A fixed front leaf of about 30 kg hangs from a cabin's roof, and its foot has to be tied to the cabin. Along the foot runs a steel rim, 5 mm thick and lying flat, whose upper face is level with the underside of the cabin's skin. An M5 thread in the cabin's sill faces down, 35 mm behind the rim's rear edge. The leaf's weight pushes the foot inward with about 30 N. One tie is needed per machine, 120 a year, and it should not hang below the rim.

With only 30 N to hold, position matters more than strength. The lug is a flat 50 x 50 piece of 5 mm S235, laser-cut, welded edge to edge to the rim and powder coated with the leaf.

Using the rim's own thickness makes both faces flush: the upper one lies against the cabin's skin, and the lug hangs no lower than the rim. Only the head of its M5 button screw does, by 2.75 mm, so the tie as drawn misses that need. A counterbore 12 wide and 3 deep must be milled into the lug from below: it takes the head, 9.5 across, with 0.8 of play each way, and leaves 2 mm of steel above it, ample for 30 N.

The hole is 35 from the welded edge, under the sill's thread, and leaves 15 from its centre to the free edge. At 6.6 mm it gives an M5 screw 0.8 of play each way, so the leaf can be set upright before the screw is tightened. The full 50 mm edge is available for the weld.

CAD program (build123d, mm):

```python
"""Leaf lug. The origin is the hole's centre on the lower face; the edge welded to the rim is at y = -35."""

from build123d import *

SKIN_SCREW_IN = 27
WIDE = 6.6  # hole for an M5 in what is screwed to the welded frames
LEAF_Y = -60
RIM = 5
RIM_DEPTH = 52
UP = (0, 0, 1)
CUT = Mode.SUBTRACT


def facing(point, way):
    """The place at point whose +z looks along way."""
    return Location(Plane(point, z_dir=way))


def block(xs, ys, zs, mode=Mode.ADD):
    with Locations((sum(xs) / 2, sum(ys) / 2, sum(zs) / 2)):
        Box(abs(xs[1] - xs[0]), abs(ys[1] - ys[0]), abs(zs[1] - zs[0]), mode=mode)


def about(middle, size):
    return middle - size / 2, middle + size / 2


def rods(d, points, way, length, mode=Mode.ADD):
    if points:
        with Locations(*[facing(p, way) for p in points]):
            Cylinder(d / 2, length, align=(Align.CENTER, Align.CENTER, Align.MIN), mode=mode)


def holes(d, points, way, depth):
    rods(d, points, way, depth, CUT)


with BuildPart() as lug:
    block(about(0, 50), (LEAF_Y + RIM_DEPTH - SKIN_SCREW_IN, 15), (0, RIM))
    holes(WIDE, [(0, 0, 0)], UP, RIM)

result = lug.part
```
